- Insulates the front wall of a plastic collar round a cold tube block, so that the wall gathers less dew above electronics.
- Datum: middle of the wall's lower edge.
- The wall is 76 wide and 21 high, up to the underside of a brim.
- Round legs, 9 across and slightly thicker upward, stand at x ±44.5 and leave 79.6 between them at the top.
- Screw heads under the brim begin 6.6 in front of the wall.
- Leads come out through two windows at x ±24.2, each 8 wide and 4.2 high from the lower edge.
- Block at 0 to 100 °C, room air at up to 50% humidity. No load.
- One per unit, 3,000 a year.

Foam 6 mm thick is about the most that fits, as it leaves 0.6 mm to the screw heads. It is closed-cell EPDM, since open cells would let damp air reach the cold wall.

The strip is 79 mm long, so it covers the wall's whole width and ends 0.3 mm short of each leg at the closest place. Its height is the wall's 21 mm.

Two notches in the lower edge, 9 mm wide and 6.2 mm high, clear the lead windows. Because they are open at the bottom, the strip goes on after the leads are in place, with nothing to thread. It is cut on a steel-rule die from self-adhesive sheet and needs no other fixing.

CAD program (FreeCAD, mm):

```python
"""Front jacket, lying flat: Y runs up the wall and Z away from it."""

import FreeCAD as App
import Part
from FreeCAD import Vector

BLOCK_TOP = 104
BLOCK_H = 32
BLOCK_Z = BLOCK_TOP - BLOCK_H
CARRIER_T = 8
CARRIER_Z = BLOCK_Z - CARRIER_T
POCKET_X = 24.2  # leads of a temperature sensor on the left, of a thermal cut-out (a safety switch) on the right
CUTOUT_W = 7
CUTOUT_T = 3.2
BRIM_Z = 85
JACKET_L = 79
JACKET_T = 6


def rounded_plate(length, width, radius, corner):
    """Plate of the jacket's thickness with rounded upright edges."""
    plate = Part.makeBox(length, width, JACKET_T, corner)
    upright = [e for e in plate.Edges if e.BoundBox.ZLength > JACKET_T / 2]
    return plate.makeFillet(radius, upright)


def jacket(length, *notches):
    """Origin in the middle of the lower edge; each notch in it is x, width and height."""
    body = rounded_plate(length, BRIM_Z - CARRIER_Z, 1, Vector(-length / 2, 0, 0))
    for x, width, height in notches:
        body = body.cut(rounded_plate(width, 2 * height, 2, Vector(x - width / 2, -height, 0)))
    return body.removeSplitter()


result = jacket(JACKET_L, *[(x, CUTOUT_W + 2, CUTOUT_T + 3) for x in (-POCKET_X, POCKET_X)])
Part.show(result)
```
